This is the front of a standing robot's chest. It closes the box and frames a monitor that other parts carry. One a year.

Datum: the middle of the chest's lower edge.
- The chest is 455 mm wide and 600 mm high. Side panels, top, bottom and two plywood decks end against this part's back and are glued to it.
- The monitor is 395 × 270 mm, centred 405 mm up. It goes in from the front, already mounted in its frame, and must come out again.
- The frame is 420 × 305 mm, centred 400 mm up, and stands just in front of this part. It must hide the opening's edges from every side.
- White, light, and cheap to make as a single piece.
- Dry indoor air; no load but stray hands.

It carries nothing, must be white, and is made once. That suits 5 mm paper-faced foam board cut flat, with no mould and no paint.

The panel covers the full 455 × 600 mm, so the edges of the sides, top and bottom all land on its back and give a long glue line.

The opening is 399 × 274 mm, centred on the monitor. That leaves 2 mm all round, enough to pass the monitor in and out without scuffing the paper. The frame overlaps the opening by 10.5 mm at the sides and top and by 20.5 mm below, so no cut edge shows.

The strips beside the opening are 28 mm wide. Foam board that narrow would be floppy alone, but each is glued along its outer edge to a side panel.

The part in CadQuery (millimetres):

```python
"""Torso front. The origin is the middle of the panel's back, 300 mm above the chest's lower edge; Y is up and Z points forward. LEG_H, SCREEN_Z, TORSO_Z and MONITOR_Z are heights above the floor."""

import cadquery as cq

BOARD = 5
LEG_H = 630
TORSO_W = 455
TORSO_H = 600
SCREEN_Z = 1030
TORSO_Z = LEG_H + TORSO_H / 2
MONITOR_W = 395
MONITOR_H = 270
MONITOR_RISE = 5
MONITOR_Z = SCREEN_Z + MONITOR_RISE

result = (
    cq.Workplane("XY")
    .rect(TORSO_W, TORSO_H)
    .moveTo(0, MONITOR_Z - TORSO_Z)
    .rect(MONITOR_W + 4, MONITOR_H + 4)
    .extrude(BOARD)
)
```
